We need a removable nose for a small glider; the batteries go in behind it. Measure from the nose tip, along the body's axis.

It ends flush with a round fuselage, 92 mm across at 86 mm. It sits on a conical frame whose radius grows from 40.1 mm at 74 to 43.8 mm at 86. The frame has four M2.5 threaded inserts, every 90°, square to the cone; their axes meet the frame's surface at 80.6 mm. A battery box, 50 × 50 mm and centred on the axis, reaches forward to 59 mm.

Airspeed is up to 35 m/s, in air down to −70 °C. On the way up the glider hangs nose down through wet cloud. We build 50 a year.

The air hardly loads this piece: 750 Pa on a 92 mm circle is 5 N. Room, fit and water decide the shape.

It is a blunt shell of revolution whose radius grows as the 0.56 power of the distance from the tip. That fullness is needed early: at 59 mm the inside radius is 36.2 mm, and the battery box's corners are at 35.4. The wall is 1 mm.

Over the last 12 mm the outside becomes a cone and the wall thickens to about 2.1 mm. This rim laps the frame with 0.07 mm of play and is deep enough to sink four countersunk M2.5 heads below the skin.

Hanging nose down, the cap would collect water, so a 5 mm drain sits 3 mm from the tip. A 1.5 mm hole is too small: surface tension can hold 20 mm of water over it, some 13 ml, which then freezes in the nose. The 5 mm hole holds back about 6 mm, or less than 2 ml.

It is printed in tough resin standing on its rim, which keeps support marks off the outside, then sanded and painted.

The part in FreeCAD (millimetres):

```python
"""Nose cap."""

import FreeCAD as App
import Part
from FreeCAD import Vector

NOSE_X = 86
NOSE_R = 46
NOSE_POWER = 0.56
WALL = 1.0
DRAIN_D = 5  # surface tension holds too much water over a smaller hole
NOSE_DRAIN = 3
SINK = 0.1
PAD_DEPTH = 2.1
NOSE_SCREW_X = 80  # on the outside; square to the cone, the screw meets the frame at 80.6
CAP_LAP = 12
QUARTERS = (0, 90, 180, 270)


def facing(at, normal):
    """A place whose z axis is the normal."""
    return App.Placement(at, App.Rotation(Vector(0, 0, 1), normal))


def lathe_shape(profile):
    """A solid turned about z from (radius, z) corners."""
    points = [Vector(r, 0, z) for r, z in profile]
    face = Part.Face(Part.makePolygon([*points, points[0]]))
    return face.revolve(Vector(0, 0, 0), Vector(0, 0, 1), 360)


def countersinks(places, depth=PAD_DEPTH + 0.8, d=2.5):
    """Seats for ISO 10642 heads, just under the skin."""
    head = 1.12 * d
    tool = lathe_shape([(0, 1.5), (head + SINK + 0.7, 1.5), (head + SINK + 0.7, 0.7), (d / 2 + 0.2, d / 2 + 0.2 - head - SINK), (d / 2 + 0.2, -depth), (0, -depth)])
    return [tool.transformed(p.toMatrix()) for p in places]


def spline(points, start, end):
    """A smooth cubic edge through the points, with set end derivatives over chord length."""
    spans = [(b - a).Length for a, b in zip(points, points[1:])]
    chords = [(b - a) * (1 / s) for a, b, s in zip(points, points[1:], spans)]
    slopes = [start, *chords[1:], end]
    for _ in range(60):  # settles on equal curvature either side of each point
        for i in range(1, len(spans)):
            a, b = spans[i - 1], spans[i]
            slopes[i] = ((chords[i - 1] * 3 - slopes[i - 1]) * b + (chords[i] * 3 - slopes[i + 1]) * a) * (0.5 / (a + b))
    poles, knots = [points[0]], [0.0]
    for i, s in enumerate(spans):
        poles += [points[i] + slopes[i] * (s / 3), points[i + 1] - slopes[i + 1] * (s / 3)]
        knots.append(knots[-1] + s)
    poles.append(points[-1])
    curve = Part.BSplineCurve()
    curve.buildFromPolesMultsKnots(poles, [4] + [2] * (len(spans) - 1) + [4], knots, False, 3)
    return curve.toShape()


def nose_radius(x):
    return NOSE_R * (x / NOSE_X) ** NOSE_POWER


NOSE_SLOPE = (NOSE_R - nose_radius(NOSE_X - CAP_LAP)) / CAP_LAP  # the cap is a cone where it laps its frame
screw = facing(Vector(NOSE_SCREW_X, 0, NOSE_R - NOSE_SLOPE * (NOSE_X - NOSE_SCREW_X)), Vector(-NOSE_SLOPE, 0, 1))
NOSE_SPOTS = [App.Placement(Vector(0, 0, 0), App.Rotation(Vector(1, 0, 0), q)) * screw for q in QUARTERS]


def inward(x):
    return Vector(NOSE_POWER * nose_radius(x), -x, 0).normalize() * WALL


lap, rim = NOSE_X - CAP_LAP, PAD_DEPTH + 0.05
stations = [lap * (k / 10) ** 2 for k in range(11)]
outer = [Vector(x, nose_radius(x), 0) for x in stations]
inner = [Vector(1.5 * WALL, 0, 0), *[Vector(x, nose_radius(x), 0) + inward(x) for x in [*stations[2:-1], lap - 2.5]]]
ends = (Vector(0, 1, 0), Vector(1, NOSE_SLOPE, 0).normalize())

outside = spline(outer, *ends)
inside = spline(inner, *ends)
edge = Part.makePolygon([
    outer[-1],
    Vector(NOSE_X, NOSE_R, 0),
    Vector(NOSE_X, NOSE_R - rim, 0),
    Vector(lap, nose_radius(lap) - rim, 0),
    inner[-1],
])
tip = Part.LineSegment(inner[0], outer[0]).toShape()
profile = Part.Face(Part.Wire([outside, *edge.Edges, inside, tip]))
cap = profile.revolve(Vector(0, 0, 0), Vector(1, 0, 0), 360)

for seat in countersinks(NOSE_SPOTS):
    cap = cap.cut(seat)

out = Vector(-1, 1, 0).normalize()
drain = Part.makeCylinder(DRAIN_D / 2, 3.5, Vector(NOSE_DRAIN, nose_radius(NOSE_DRAIN), 0) + out, out * -1)
cap = cap.cut(drain)

result = cap
Part.show(result)
```
